An output planet of a reducer turns at 330 rpm on this pin, with a needle cage K 8 x 11 x 13 between them whose needles run directly on it. From the rear face of the carrier disc, the pin's seat goes 10.2 mm deep into the disc, with a 7.976 mm reamed bore, which narrows to 7.8 mm for the last 0.5 mm, and a flat floor with a 3 mm vent through it. On the other side come a 0.5 mm thrust washer and then the planet, which ends 14 mm out, next to a washer that turns at another speed and mustn't be touched. The needles, about 10 mm long, are centred 7.3 mm out. There the planet presses with 790 N, and with twice that in an emergency stop. With three to a reducer, 4,500 are needed each year.

The pin is a bearing race first, so it is 100Cr6, turned, hardened to 60 to 62 HRC and ground to 8 h5. Bending at the disc's face is 790 x 7.3 / 50.3 = 115 MPa, and 230 in a stop, which is low for this steel.

It is 23.8 mm long. Pressed to the floor of its seat, it stands out 13.6 mm and ends 0.4 mm short of the planet's outer limit, so it can't touch the washer beyond. The 0.024 mm of interference holds it without any head or ring.

Both ends have the same lead, 0.8 mm long and 0.3 mm high, so the fitter can press either end in first. The full diameter reaches 12.8 mm from the disc, past the needles' end at 12.3.

The model, in build123d:

```python
"""Output pin. z = 0 is the end on the seat's floor; the disc's rear face lies at z = 10.2."""

from build123d import *

OUT_PLANET_W = 13.4
DISC_T = 11
STRIP_T = 0.5
OUT_PIN_D = 8
PIN_LEAD_L, PIN_LEAD_H = 0.8, 0.3  # alike at both ends
PIN_FLOOR = 0.8
PIN_SHORT = 0.3  # a pin ends this far inside its planet when that lies against the thrust washer
OUT_PIN_L = DISC_T - PIN_FLOOR + STRIP_T + OUT_PLANET_W - PIN_SHORT


def half_section(*corners):
    """The sketch of a turned piece, through corners (diameter, z)."""
    with BuildSketch(Plane.XZ) as section:
        with BuildLine():
            Polyline([(d / 2, z) for d, z in corners], close=True)
        make_face()
    return section.sketch


d = OUT_PIN_D
length = OUT_PIN_L

end = d - 2 * PIN_LEAD_H
with BuildPart() as pin:
    revolve(half_section((0, 0), (end, 0), (d, PIN_LEAD_L), (d, length - PIN_LEAD_L), (end, length), (0, length)), Axis.Z)

result = pin.part
```
